- Carries a sprung pawl that pushes cassettes out of a magazine, 60 mm toward -x.
- Datum at home: x back from the pawl's pushing face, y from its line of travel, z from the bench.
- Carriage: top at z 181.5, centre at x 15.5, y 59. M3 screws on 10 mm along x and 15 mm along y.
- Pawl: 4 mm thick, on a 3 mm pin at x 14, z 192.5. Its heel must rest at z 185.5, from x 17.5 to 21.
- Spring: 6 mm across, upright at x 5.5, lower end at z 183.5.
- A cover lies above at z 199.
- At full stroke a chute's wall, with a bracket flush in it, stands at x 4.5, from y -51 to 38. It has a recess 20 mm wide about y 0, as deep as x -1.
- Push: 27 N at stall, at z 210.
- 200 a year.

The pawl runs 59 mm to the side of its carriage, and its pin, spring and heel must agree to a tenth or so. I mill the arm from one aluminium block in two set-ups, and ream the pin's hole through both cheeks at once.

It is a 4 mm plate with a fork at its end. The fork is 12 mm wide, which goes into the chute's recess with 4 mm on each side, and its 4.3 mm slot guides the pawl. Its top at z 197 stays 2 mm under the cover. The floor at z 185.5 is the heel's stop, and a pocket 2 mm deep holds the spring.

Beside the fork the plate begins only at x 9, so it stops 4.5 mm short of the chute. There it is 13 mm wide. At stall it bends with 27 x 39 = 1,050 N mm and twists with 27 x 26.5 = 716 N mm, about 25 MPa together.

The part in FreeCAD (millimetres):

```python
"""Ejector arm."""

import math

import FreeCAD as App
import Part
from FreeCAD import Vector

TURRET_Y = 79
PLATE_Z = 160
PLATE_T = 6
PLATE_TOP = PLATE_Z + PLATE_T
BLOCK_HOLES = (10, 15)
CARRIAGE_H = 15.5
EJECT_Y = 138
EJECT_HOME = 44
PAWL_X = 28.5
PAWL_T = 4
PAWL_PIVOT = (14, 192.5)
PAWL_SPRING_X = 5.5
ARM_Z, ARM_T, FORK_W, FORK_Z = PLATE_TOP + CARRIAGE_H, 4, 12, 197
SPRING_D = 6
CLEAR = {2: 2.4, 3: 3.4, 4: 4.5, 5: 5.5}
PRESS = 0.02
UP = Vector(0, 0, 1)
BACK = Vector(0, 1, 0)


def about(middle, size):
    return middle - size / 2, middle + size / 2


def grid(x, y, dx, dy):
    return [(u, v) for u in about(x, dx) for v in about(y, dy)]


def level(points, z):
    return [(x, y, z) for x, y in points]


def block(x, y, z):
    return Part.makeBox(x[1] - x[0], y[1] - y[0], z[1] - z[0], Vector(x[0], y[0], z[0]))


def outline(shape, z):
    """A face at height z through corners (x, y) or (x, y, radius)."""
    points = [Vector(c[0], c[1], z) for c in shape]
    bends = []
    for i, corner in enumerate(shape):
        p = points[i]
        if len(corner) < 3:
            bends.append([p])
            continue
        radius = corner[2]
        a = (points[i - 1] - p).normalize()
        b = (points[(i + 1) % len(points)] - p).normalize()
        half = a.getAngle(b) / 2
        setback = radius / math.tan(half)
        middle = p + (a + b).normalize() * (radius / math.sin(half) - radius)
        bends.append([p + a * setback, middle, p + b * setback])
    edges = []
    for i, bend in enumerate(bends):
        edges.append(Part.makeLine(bends[i - 1][-1], bend[0]))
        if len(bend) == 3:
            edges.append(Part.Arc(*bend).toShape())
    return Part.Face(Part.Wire(edges))


def corners(u, v):
    return [(u[0], v[0]), (u[1], v[0]), (u[1], v[1]), (u[0], v[1])]


def prism(span, shape):
    """An outline in (x, y), extruded along z."""
    return outline(shape, span[0]).extrude(Vector(0, 0, span[1] - span[0]))


def rod(d, length, point, way):
    return Part.makeCylinder(d / 2, length, Vector(*point), way)


BLOCK_SCREWS = grid(0, 0, *BLOCK_HOLES)
ARM_SCREWS = [(EJECT_HOME - PAWL_X + x, EJECT_Y - TURRET_Y + y) for x, y in BLOCK_SCREWS]
FORK_FLOOR = ARM_Z + ARM_T
SPRING_Z = FORK_FLOOR - 2
FORK, FORK_SLOT = corners((1, 22), about(0, FORK_W)), PAWL_T + 0.3

x, y = EJECT_HOME - PAWL_X, EJECT_Y - TURRET_Y
arm = prism((ARM_Z, FORK_FLOOR), [*FORK[:2], (FORK[1][0], y - 20, 4), (x + 11, y - 13, 2), (x + 11, y + 13, 2), (x - 11, y + 13, 2), (x - 11, y - 13, 2),
                                  (9, y - 20, 4), (9, FORK_W / 2, 3.5), FORK[3]])
fork = prism((FORK_FLOOR, FORK_Z), FORK)
part = arm.fuse(fork).removeSplitter()
part = part.cut(block((0, 23), about(0, FORK_SLOT), (FORK_FLOOR, FORK_Z)))
part = part.cut(rod(SPRING_D + 0.5, FORK_Z - SPRING_Z, (PAWL_SPRING_X, 0, SPRING_Z), UP))
part = part.cut(rod(3 - PRESS, FORK_W, (PAWL_PIVOT[0], -FORK_W / 2, PAWL_PIVOT[1]), BACK))
for point in level(ARM_SCREWS, ARM_Z):
    part = part.cut(rod(CLEAR[3], ARM_T, point, UP))

result = part.removeSplitter()
Part.show(result)
```
